A toy-sized robot car hangs each gearmotor under its deck on a bracket. Design that bracket; 10,000 are needed a year, and one piece must fit both sides of the car, where the motor's features swap ends.

Datum: z = 0 at the deck's underside, y = 0 at the bracket's outer face (wheel side, +y), x = 0 at the motor's screws.

- Deck: two M3 screws at x ±7.5, y −5.5, heads below, 1.65 mm high.
- Gearcase: bears on the bracket's inner face; its top is at z −3.05. M3 screws cross it at x 0, z −5.55 and −23.05.
- On the gearcase's face at z −14.3: a peg, 4 mm across and 2 high, at 9.5 mm to one side; a hook, 4 mm wide and 1.3 high, from 9.3 to 12.1 mm on the other.
- Rim and tyre turn from y = 3.7 outward; the hub, 9 mm across, starts at y 0.5, 20.5 mm to the peg's side. The floor is at z −38.3.
- Load: 22 N upward at the wheel, y = 10.25.
- Dry indoor use.

The deck screws and motor screws stand at right angles, so the piece is an angle. At 10,000 a year a progressive die pays, in DC01 steel, zinc plated against rust.

Thickness is set by the gap over the gearcase: 3.05 − 1.65 for the screw head leaves 1.4 mm. Sheet of 1 mm fits with 0.4 mm spare; 1.5 mm would not.

It is 22 mm wide. The wheel load bends the flange where it leaves the deck, 1.5 mm inside the outer face: 22 × 11.75 / (22 × 1² / 6) = 70 MPa. Across the upper row of web holes, 12.1 mm of steel remains: 22 × 10.75 / (12.1 × 1² / 6) = 117 MPa, and the wheel's 20.5 mm offset adds about 10. DC01 yields at 140 MPa or more.

The web is 30 mm deep and ends 8.3 mm above the floor. A 5.5 mm wide notch in each side edge clears peg or hook, so the piece works either way round. The web also has four spare 3.3 mm holes and a 6.5 mm centre hole.

The model, in build123d:

```python
"""Motor clamp. An angle, the same on both sides: the flange's top is z = 0 and the web's outer face y = 0."""

from build123d import *

SIDES = (-1, 1)  # minus and plus, along x or z
TYRE_D = 48
AXLE_Z = TYRE_D / 2
PLATE_Z = AXLE_Z + 14.3  # underside
MOUNT_PITCH = 17.5
CLAMP_T, CLAMP_W, CLAMP_H, CLAMP_CORNER_R = 1, 22, 30, 3
CLAMP_FLANGE, CLAMP_BEND_R = 11, 0.5  # under the deck
CLAMP_Y = 50.5  # outer face
CLAMP_SCREW_PITCH, CLAMP_SCREW_Y, CLAMP_HOLE = 15, 45, 3.3
CLAMP_EYE_D, CLAMP_NOTCH_W, CLAMP_NOTCH_AT = 6.5, 5.5, 9
CLAMP_AXIS_Z = AXLE_Z - PLATE_Z
CLAMP_WEB_HOLES = [(i * CLAMP_SCREW_PITCH / 2, CLAMP_AXIS_Z + k * MOUNT_PITCH / 2) for i in (-1, 0, 1) for k in SIDES]

with BuildPart() as clamp:
    with BuildSketch(Plane.YZ) as section:
        Polygon((0, 0), (-CLAMP_FLANGE, 0), (-CLAMP_FLANGE, -CLAMP_T), (-CLAMP_T, -CLAMP_T), (-CLAMP_T, -CLAMP_H), (0, -CLAMP_H), align=None)
        fillet(section.vertices().sort_by_distance((-CLAMP_T, -CLAMP_T, 0))[0], CLAMP_BEND_R)
        fillet(section.vertices().sort_by_distance((0, 0, 0))[0], CLAMP_BEND_R + CLAMP_T)
    extrude(amount=CLAMP_W / 2, both=True)
    fillet(clamp.edges().filter_by(Axis.Y).group_by(Axis.Z)[0] + clamp.edges().filter_by(Axis.Z).group_by(Axis.Y)[0], CLAMP_CORNER_R)
    with Locations(*[(k * CLAMP_SCREW_PITCH / 2, CLAMP_SCREW_Y - CLAMP_Y) for k in SIDES]):
        Hole(CLAMP_HOLE / 2)
    with BuildSketch(Plane.XZ):
        with Locations(*CLAMP_WEB_HOLES):
            Circle(CLAMP_HOLE / 2)
        with Locations((0, CLAMP_AXIS_Z)):
            Circle(CLAMP_EYE_D / 2)
        with Locations(*[(k * CLAMP_W / 2, CLAMP_AXIS_Z) for k in SIDES]):  # for the gearcase's peg and hook
            SlotCenterToCenter(CLAMP_W - 2 * CLAMP_NOTCH_AT, CLAMP_NOTCH_W)
    extrude(amount=CLAMP_T, mode=Mode.SUBTRACT)

result = clamp.part
```
